At the top of an outdoor fuse cutout, the line conductor's connector is bolted to the upturned tail of a thin bronze contact leaf. The leaf carries the current but is too weak to hold the conductor, so this part backs it. The datum is the stack's clamp bolt, at the leaf's upper face; x runs outward, z up.

- The part lies on the leaf, under a 45 mm wide hood that starts at x = −19. The clamp bolt is 5/16 inch.
- The leaf turns up with an inside radius of 5.7 mm. The front of its tail is at x = −25.3.
- A 3/8 inch carriage bolt passes through the tail and this part at z = 32. Its square neck must not turn.
- The connector has a 5 mm square peg whose near side is 14.5 mm beside that bolt. It reaches 2 mm past the leaf, and this part must stop it from swinging round.
- The conductor pulls with 100 N, up to 40 mm from the clamp's edge.
- 20,000 a year; rain for 30 years.

Since the connector touches the bronze directly, this part needs strength and no conductivity. Galvanised S235 does that for far less than copper alloy.

It is an angle stamped from 2.66 mm strip. The flat leg is clamped between leaf and hood, and the upright stands against the leaf's tail. The inside bend radius is 3 mm, just over one thickness. That makes the outside 5.7 mm, which nests in the leaf's own bend, so the two lie flat together on both legs.

The conductor bends it where it leaves the clamp: 100 N × 40 mm = 4 N m, on 34 mm³, is about 120 MPa, half the steel's yield.

The strip is 28.5 mm wide, so its edge runs 14.25 mm from the bolt, 0.25 mm from the connector's peg. The peg meets that edge once the connector has turned by a few degrees. A 10.3 mm square hole holds the neck of the carriage bolt while the nut is tightened, and an 8.7 mm round hole takes the clamp bolt.

CAD program (CadQuery, mm):

```python
"""Upper terminal. The brief's datum lies at x = 57, z = 183.48 here; the axes run the same way."""

import cadquery as cq

BOLT_HOLE = 8.7
SQUARE_HOLE = 10.3
INSERT_Z = 164.5
INSERT_T = 12.7
BOLT_X = 57
INSERT_TOP = INSERT_Z + INSERT_T
STRAP_W = 28.5
PLATE_T = 4.76
LEAF_T = 1.52
TERMINAL_T = 2.66
LEAF_Z = INSERT_TOP + PLATE_T + LEAF_T / 2
TERMINAL_Z = LEAF_Z + (LEAF_T + TERMINAL_T) / 2
TERMINAL_X, TERMINAL_TOP, TOP_CONNECTOR_Z = 33, 228, 215.5
TERMINAL_END = 70
BEND_R = 3

x_out, x_in = TERMINAL_X - TERMINAL_T / 2, TERMINAL_X + TERMINAL_T / 2
z_out, z_in = TERMINAL_Z - TERMINAL_T / 2, TERMINAL_Z + TERMINAL_T / 2

# A strip bent along its path
strap = (
    cq.Workplane("XZ")
    .polyline([
        (x_out, TERMINAL_TOP),
        (x_out, z_out),
        (TERMINAL_END, z_out),
        (TERMINAL_END, z_in),
        (x_in, z_in),
        (x_in, TERMINAL_TOP),
    ])
    .close()
    .extrude(STRAP_W / 2, both=True)
    .edges(cq.selectors.NearestToPointSelector((x_in, 0, z_in)))
    .fillet(BEND_R)
    .edges(cq.selectors.NearestToPointSelector((x_out, 0, z_out)))
    .fillet(BEND_R + TERMINAL_T)
)

square_hole = (
    cq.Workplane("YZ", origin=(TERMINAL_X, 0, TOP_CONNECTOR_Z))
    .rect(SQUARE_HOLE, SQUARE_HOLE)
    .extrude(6, both=True)
    .edges("|X")
    .fillet(0.8)
)

bolt_hole = (
    cq.Workplane("XY", origin=(BOLT_X, 0, TERMINAL_Z))
    .circle(BOLT_HOLE / 2)
    .extrude(6, both=True)
)

result = strap.cut(square_hole).cut(bolt_hole)
```
